- Gun barrel of a wooden toy tank. Children will pick the toy up by it.
- Distances run along the barrel from the turret's front wall, mm.
- Wall: 2 thick, with a 5.2 hole square to the barrel. The barrel is raised 14°.
- Support: an upright plate, 2 thick, inside the turret. Its face lies 2.5 beside the barrel's centre line. A 2 × 6 tapping screw comes through it sideways, 30 behind the wall.
- The open hatch comes to rest on the barrel about 57 in front of the wall.
- Room: up to 88 in front, where the tracks end, and 48 behind.
- Load: the toy's weight, 2.3 N, at the tip.
- Visible wood, safe to touch. 20,000 a year.

Hardwood dowel already has the right shape, so the barrel is sawn from 5 mm maple and needs no turning.

It is 120 long: 80 in front and 40 behind. The front part passes the hatch's resting point by 23 and stays short of the tracks' front. Lifting by the tip bends it most at the wall: 2.3 × 80 = 184 N mm over a section modulus of 12.3 mm³, or 15 MPa. That is low for maple.

The screw gets a 1.5 cross hole, 10 from the tail, which puts it 30 behind the wall. After the 2 mm support, 4 mm of the screw is left for the 5 mm dowel: 2.4 of full thread and the 1.6 point. The hole goes right through. It weakens the section, but bending has died away there. Both ends are broken by 0.3 in a tumbler, so no sharp edge is left.

CAD program (FreeCAD, mm):

```python
"""Barrel. It stands on its tail: z = 0 lies 40 behind the turret's front wall, and z runs toward the tip."""

import FreeCAD as App
import Part
from FreeCAD import Vector

SCREW_PILOT = 1.5
BARREL_D, BARREL_OUTSIDE = 5, 80
BARREL_INSIDE, BARREL_SCREW_AT = 40, 10  # its tail is screwed to a support in the turret
BARREL_LENGTH = BARREL_OUTSIDE + BARREL_INSIDE

barrel = Part.makeCylinder(BARREL_D / 2, BARREL_LENGTH)
barrel = barrel.makeChamfer(0.3, [e for e in barrel.Edges if isinstance(e.Curve, Part.Circle)])
barrel = barrel.cut(
    Part.makeCylinder(SCREW_PILOT / 2, 2 * BARREL_D, Vector(-BARREL_D, 0, BARREL_SCREW_AT), Vector(1, 0, 0))
)

result = barrel
Part.show(result)
```
